- The main beam of a take-out robot, held near one end only.
- Datum: middle of its length, on the centre line; x along the beam, y across.
- On top: a steel bar for rails and racks, 3,400 x 160 mm, centred, needing flat support.
- Underneath: a mounting pad, 400 x 160 mm, centred at x = -1,000.
- Also underneath: five hangers at x = -1,340, -650, -65, 100 and 220, each on two M6 at ±16 mm, y = -66; two transport legs on M8 at x = 1,030 ±28, y = ±36; an M6 earth point at x = 160, y = 20.
- Both ends are covered.
- Load: a 137 kg carriage as far as x = 1,250, with 0.5 kN m of steady twist. The beam may dip 1.5 mm under it.
- 150 a year, painted, in oil mist.

The carriage hangs 2,250 mm from the pad's centre and also twists the beam, which calls for a closed section. A 200 x 150 x 8 mm tube has a second moment of 1.88 x 10⁷ mm⁴, so 1,344 N at that reach dips it 1.3 mm, before the bar on top helps.

With 12 mm corners, 176 mm of each wide face is flat, enough for the 160 mm bar and pad. The length of 3,440 mm leaves 20 mm beyond the bar at each end.

The stock is S355 hollow section, sawn and straightened. Bar and pad are welded on first and the holes drilled from a jig afterwards, so welding can't move them. The 8 mm wall takes the M6 and M8 threads directly. Each end has four M4 threads in the middle of the upper and lower walls for its cover.

The part in CadQuery (millimetres):

```python
"""Traverse beam."""

import cadquery as cq

PITCH = {3: 0.5, 4: 0.7, 5: 0.8, 6: 1, 8: 1.25, 10: 1.5, 16: 2, 20: 2.5}
BEAM_L, BEAM_W, BEAM_H, BEAM_R = 3440, 200, 150, 12
BEAM_WALL = 8
EARTH_AT = (160, 20)
LEG_X = 1030
LEG_TOP_HOLES = [(-28, -36), (28, -36)]
CHAIN = {"Traverse": (100, 44, 105, 6, 8, 16, "open"), "Power": (112, 36, 119, 8, 7, 5, "closed"),
         "Signal": (75, 36, 119, 8, 7, 5, "open"), "Vertical": (75, 35, 90, 7, 16, 4, "divided")}
TRAVERSE_LOOP = (-505, -165, 302)
TRAY_T = 2
TRAY_PLAY = 5
HANGER_X = (-1340, -650, -65, 100, 220)


def tap(body, face, points, size, depth, pitch=None):
    """A blind thread, drilled three pitches deeper."""
    pitch = pitch or PITCH[size]
    holes = face.pushPoints(points)
    body = body.cut(holes.circle(size / 2).extrude(depth))
    return body.cut(holes.circle((size - pitch) / 2).extrude(depth + 3 * pitch))


END_PLATE_HOLES = [(x, y * (BEAM_H - BEAM_WALL) / 2) for x in (-70, 70) for y in (-1, 1)]
TRAY_BACK = TRAVERSE_LOOP[1] + CHAIN["Traverse"][0] / 2 + TRAY_PLAY + TRAY_T
HANGER_TOP_HOLES = [(-16, 42), (16, 42)]

hanger_holes = [(hanger + x, TRAY_BACK + y) for hanger in HANGER_X for x, y in HANGER_TOP_HOLES]
leg_holes = [(LEG_X + turn * x, turn * y) for turn in (1, -1) for x, y in LEG_TOP_HOLES]

bore = (
    cq.Workplane("XY")
    .box(BEAM_L, BEAM_W - 2 * BEAM_WALL, BEAM_H - 2 * BEAM_WALL)
    .edges("|X")
    .fillet(BEAM_R - BEAM_WALL)
)
beam = cq.Workplane("XY").box(BEAM_L, BEAM_W, BEAM_H).edges("|X").fillet(BEAM_R).cut(bore)

underside = cq.Workplane("XY", origin=(0, 0, -BEAM_H / 2))
beam = beam.cut(underside.pushPoints(hanger_holes + [EARTH_AT]).circle(6 / 2).extrude(BEAM_WALL))
beam = beam.cut(underside.pushPoints(leg_holes).circle(8 / 2).extrude(BEAM_WALL))

for side in (1, -1):
    end = cq.Workplane(cq.Plane(origin=(side * BEAM_L / 2, 0, 0), xDir=(0, 1, 0), normal=(-side, 0, 0)))
    beam = tap(beam, end, END_PLATE_HOLES, 4, 10)

result = beam
```
